A winch drum under water needs two end flanges; please make them one part. The drum's axis is the datum.

The shaft is 25 mm stainless and the core a stainless tube, 200 mm outside and 192 mm inside. Both are to be joined to the flange for good. Rope of 3.8 mm fills the drum to 270.4 mm diameter. Its inner end must leave the drum at the core's surface without a sharp edge, and be held outside the flange by a small clamp, 36 × 34 mm, with two M4 screws 18 mm apart.

A sensor in the side frame counts four magnets, 8 mm in diameter and 4 mm thick, that pass at 140 mm radius. The frame is 24 mm from the flange's outer face. The drum turns at up to 12 rpm and passes 65 N m. The core's inside must flood. Ten a year.

A flat disc of 4 mm 304 is enough, laser-cut and welded to shaft and core. At the shaft, 65 N m makes 65,000/12.65/(π × 25.3 × 4) = 16 MPa of shear, even if one flange takes it all.

The disc is 320 mm across, so 25 mm stands above a full drum. A slot of 44 × 6 mm lies along the core's surface; it is long because the rope slants through it, and its edges are milled to a 1.5 mm radius. Two M4 threads for the clamp lie 52 and 68 mm from the axis, inside the core's circle.

Five 48 mm windows at 60 mm radius flood the core. The magnets sit in 8.1 mm through holes, which begin just outside the full rope. Both flanges get every hole, so either fits either end and there is one drawing to cut.

CAD program (OpenSCAD, mm):

```openscad
// Drum flange.

$fn = 96;

THIN = 4;
BUSH_D = 25;
CORE_D = 200;
FLANGE_D = 320;
MAGNET_R = 140;
ROPE_SLOT = [44, 6];   // the rope's end leaves by this slot in a flange, whose edges are rounded
ROPE_SLOT_EDGE = 1.5;
ROPE_CLAMP_SCREWS = [-9, 9];

ROPE_SLOT_R = (CORE_D + ROPE_SLOT[1]) / 2;
FLANGE_WINDOW_D = 48;
FLANGE_WINDOWS = [for (a = [0:60:240]) polar(60, a)];
ROPE_CLAMP_AT = polar(60, 300);
MAGNETS = [for (a = [0:90:270]) polar(MAGNET_R, a)];
MAGNET_HOLE_D = 8.1;
ROPE_CLAMP_SCREW_D = 4;
eps = 0.01;

function polar(r, angle) = [r * cos(angle), r * sin(angle)];

module flange_plan() {
    difference() {
        circle(d = FLANGE_D, $fn = 360);
        circle(d = BUSH_D + 0.3);
        for (at = FLANGE_WINDOWS)
            translate(at) circle(d = FLANGE_WINDOW_D);
        for (at = MAGNETS)
            translate(at) circle(d = MAGNET_HOLE_D);
        for (y = ROPE_CLAMP_SCREWS)
            translate(ROPE_CLAMP_AT + [0, y]) circle(d = ROPE_CLAMP_SCREW_D);
    }
}

// Half the slot's cross-section, flared at both faces of the flange.
module rope_slot_profile() {
    r = ROPE_SLOT[1] / 2;
    e = ROPE_SLOT_EDGE;
    polygon([
        [0, -eps],
        [r + e, -eps],
        for (a = [270:-7.5:180]) [r + e + e * cos(a), e + e * sin(a)],
        for (a = [180:-7.5:90]) [r + e + e * cos(a), THIN - e + e * sin(a)],
        [r + e, THIN + eps],
        [0, THIN + eps]
    ]);
}

module rope_slot() {
    straight = ROPE_SLOT[0] - ROPE_SLOT[1];
    for (y = [-straight / 2, straight / 2])
        translate([0, y, 0]) rotate_extrude() rope_slot_profile();
    rotate([90, 0, 0])
        linear_extrude(straight, center = true)
            union() {
                rope_slot_profile();
                mirror([1, 0]) rope_slot_profile();
            }
}

difference() {
    linear_extrude(THIN) flange_plan();
    translate([ROPE_SLOT_R, 0, 0]) rope_slot();
}
```
